A spring balancer pulls on a robot's upper arm through a rod. The eye at the rod's end turns on a pin in the arm.
- Pull: 11.5 to 19.8 kN, rising and falling with every cycle.
- Pin bearing: needle bearing, 40 bore, 62 outside, 40 wide, with a grease groove round its outer ring.
- Two ears on the arm, 46 mm apart, stand on either side.
- Rod: 60 mm across, its end face 85 mm from the pin's axis, with an M36 x 2 thread 46 deep.
- The springs twist the rod a little as they work.
- The bearing must be greased in place, through an M10 x 1 plug.
- One per robot, 300 robots a year.

I turn the eye in one piece from C45: a ball 90 across, a 60 mm neck that matches the rod, and a threaded shank. A forging would save chips, but 300 a year don't pay for its die. Two flats are then milled, 40 apart, on the ball and on down the neck to 6 mm from the rod's end, for a neck left round would foul the ears. That leaves 3 mm to each ear and gives the bearing its full width.

The bore is 0.05 under 62, so the outer ring is pressed in. The grease hole enters from the side and meets the ring's groove. It also makes the weakest section: about 360 mm² remain on that side of the bore, and half of 19.8 kN gives 28 MPa. The thread relief, 33 across, sees 23 MPa. Both are low for a load that never reverses.

The shank is 42 long and stops 4 mm short of the bottom of the thread, so the neck seats firmly on the rod's end. Thread lock holds it against the twist of the springs.

The model, in CadQuery:

```python
"""Rod eye."""

import math
import cadquery as cq

LEAD_IN = 1
PRESS = 0.05  # comes off the seat of a pressed bearing
EDGE = 0.5  # chamfer on the ends of turned diameters

ROD_EYE_THREAD = 36
ROD_EYE_D, ROD_EYE_WIDE, ROD_EYE_NECK, ROD_EYE_SHANK = 90, 40, 60, 42
EYE_BEARING = (40, 62, 40)  # NA6908
EYE_REACH = 85  # from the pin to the end of the rod
EYE_FLAT = EYE_REACH - 6

# Threaded shank, undercut and neck, turned about z
thread_r = ROD_EYE_THREAD / 2
undercut_r = thread_r - 1.5
neck_r = ROD_EYE_NECK / 2
end = -EYE_REACH - ROD_EYE_SHANK
shank = (
    cq.Workplane("XZ")
    .polyline([
        (0, end),
        (thread_r - EDGE, end),
        (thread_r, end + EDGE),
        (thread_r, -EYE_REACH - 5 - EDGE),
        (thread_r - EDGE, -EYE_REACH - 5),
        (undercut_r, -EYE_REACH - 5),
        (undercut_r, -EYE_REACH),
        (neck_r - EDGE, -EYE_REACH),
        (neck_r, -EYE_REACH + EDGE),
        (neck_r, 0),
        (0, 0),
    ])
    .close()
    .revolve(360, (0, 0, 0), (0, 1, 0))
)
eye = shank.union(cq.Workplane("XY").sphere(ROD_EYE_D / 2))

# Flats on both sides of the eye
for side in (-1, 1):
    y = side * (ROD_EYE_WIDE / 2 + 20)
    eye = eye.cut(
        cq.Workplane("XY", origin=(0, y, -EYE_FLAT))
        .box(120, 40, EYE_FLAT + 60, centered=(True, True, False))
    )

# Bearing seat along y, with a lead-in on the +y side
r = (EYE_BEARING[1] - PRESS) / 2
top = ROD_EYE_WIDE / 2
seat = (
    cq.Workplane("XY")
    .polyline([
        (0, -top - 1),
        (r, -top - 1),
        (r, top - LEAD_IN),
        (r + LEAD_IN + 0.5, top + 0.5),
        (0, top + 0.5),
    ])
    .close()
    .revolve(360, (0, 0, 0), (0, 1, 0))
)
eye = eye.cut(seat)

# A grease hole, M10 x 1, feeds the groove of the bearing
port_face = 0.5 - ROD_EYE_D / 2
port_depth = (ROD_EYE_D - EYE_BEARING[1]) / 2 + 1
port = (
    cq.Workplane("YZ", origin=(port_face - 1, 0, 0))
    .circle(10 / 2)
    .extrude(port_depth + 1)
)
eye = eye.cut(port)

result = eye
```
